A shelf robot rests on two rocking arms, 1200 a year, each with a driven wheel at its nose and a castor at its tail. Measured from the motor shaft's axis, y rearward and z up: the shaft is 16 mm with flats 14 apart, lying level, offers 37 mm of length, and is clamped from below by a cap with M6 screws at (±9.5, ±14); a 16 mm pivot pin sits at y 135, z 29.5; the castor's plate bolts on under z 2.5 with M6 at x ±9.5, y 236 and 260; a damper's M6 screw enters from the outer side at y 185, z 29.5. The arm rocks 5 degrees each way over a floor plate whose top is at z 2.5, cut open under the arm's nose and tail, and is stopped by 20 mm rubber buffers, 6 high, at y 77 and 193. The wheel, 165 mm across and with its middle 39 mm outboard of the shaft's shoulder, carries up to 360 N, three times that in a jolt, and 20 N m of torque.

The arm has to hold shaft, pin and castor in line, so I mill it from one 6061-T6 bar. It is 35 wide, which uses nearly all the shaft's length, and 292 long.

In a jolt, 1080 N at 135 mm put 146 N m on the section at the pin. The 20 N m of drive push with 242 N at the ground, 112 mm below the pin, and add 27 N m. At the pin the arm is 31 high less the 16 mm bore, and sees 36 MPa. The wheel's middle is 56.5 mm outboard of the arm's, so the jolt also twists the arm with 61 N m, which is 8 MPa of shear in the full section ahead of the bore. 6061-T6 yields at 240 MPa. The belly is raised 12 mm above the floor plate, so it meets the far edges of the 6 mm buffers at 5 degrees.

The groove takes the upper half of the shaft, 16.1 wide, with its roof on the flat. The clamping face stops 0.5 above the axis, so the screws squeeze the shaft and not the joint. The pin's bore is 0.03 under size for a press fit. The M6 threads for cap and castor plate run 19 deep, three diameters in aluminium. The damper's thread is cut in both sides, so one part serves left and right.

The part in FreeCAD (millimetres):

```python
"""Wheel carrier. Origin on the motor shaft's axis. The groove takes the shaft by its flat; the belly rocks over the base plate."""

import FreeCAD as App
import Part
from FreeCAD import Vector

SIDES = (1, -1)


def four(x, y, about=(0, 0)):
    return [(about[0] + sx * x, about[1] + sy * y) for sy in (-1, 1) for sx in SIDES]


SKIRT_Z = 80
BASE_T = 5
BASE_TOP = SKIRT_Z + BASE_T
TYRE_D = 165
AXLE_Z = TYRE_D / 2
SHAFT_D = 16
SHAFT_FLATS = 14
CARRIER_W, CARRIER_H = 35, 45
CAP_L = 48
CLAMP_GAP = 0.5
CLAMP_AT = four(9.5, 14)
TAIL_Y, TAIL_L, LUG_THREAD, LUG_CORE = 248, 40, 19, 23
TAIL_AT = four(9.5, 12, (0, TAIL_Y))
PIVOT_Y = 135
PIVOT_Z = 112
BELLY = 15
PIN_D = 16
PIN_PRESS = 0.03
DAMPER_Y = PIVOT_Y + 50
EYE_THREAD = 16

X, Z = Vector(1, 0, 0), Vector(0, 0, 1)


nose, belly, tail, top = CAP_L / 2, PIVOT_Z - BELLY - AXLE_Z, BASE_TOP - AXLE_Z, CLAMP_GAP + CARRIER_H
lug, end = TAIL_Y - TAIL_L / 2, TAIL_Y + TAIL_L / 2
outline = [(-nose, CLAMP_GAP), (nose, CLAMP_GAP), (nose, belly), (lug, belly), (lug, tail), (end, tail), (end, top), (-nose, top)]
points = [Vector(-CARRIER_W / 2, y, z) for y, z in outline]
carrier = Part.Face(Part.makePolygon(points + points[:1])).extrude(X * CARRIER_W)

groove_w = SHAFT_D + 0.1
carrier = carrier.cut(Part.makeBox(CARRIER_W, groove_w, SHAFT_FLATS, Vector(-CARRIER_W / 2, -groove_w / 2, -SHAFT_FLATS / 2)))
carrier = carrier.cut(Part.makeCylinder((PIN_D - PIN_PRESS) / 2, CARRIER_W, Vector(-CARRIER_W / 2, PIVOT_Y, PIVOT_Z - AXLE_Z), X))
carrier = carrier.makeChamfer(0.5, [e for e in carrier.Edges if isinstance(e.Curve, Part.Circle)])

for places, z in ((CLAMP_AT, CLAMP_GAP), (TAIL_AT, tail)):
    for x, y in places:
        carrier = carrier.cut(Part.makeCylinder(3, LUG_THREAD, Vector(x, y, z), Z))
        carrier = carrier.cut(Part.makeCylinder(2.5, LUG_CORE, Vector(x, y, z), Z))

for s in SIDES:  # the damper goes on either side
    carrier = carrier.cut(Part.makeCylinder(3, EYE_THREAD, Vector(s * CARRIER_W / 2, DAMPER_Y, PIVOT_Z - AXLE_Z), X * -s))
carrier = carrier.cut(Part.makeCylinder(2.5, CARRIER_W, Vector(-CARRIER_W / 2, DAMPER_Y, PIVOT_Z - AXLE_Z), X))

result = carrier.removeSplitter()
Part.show(result)
```
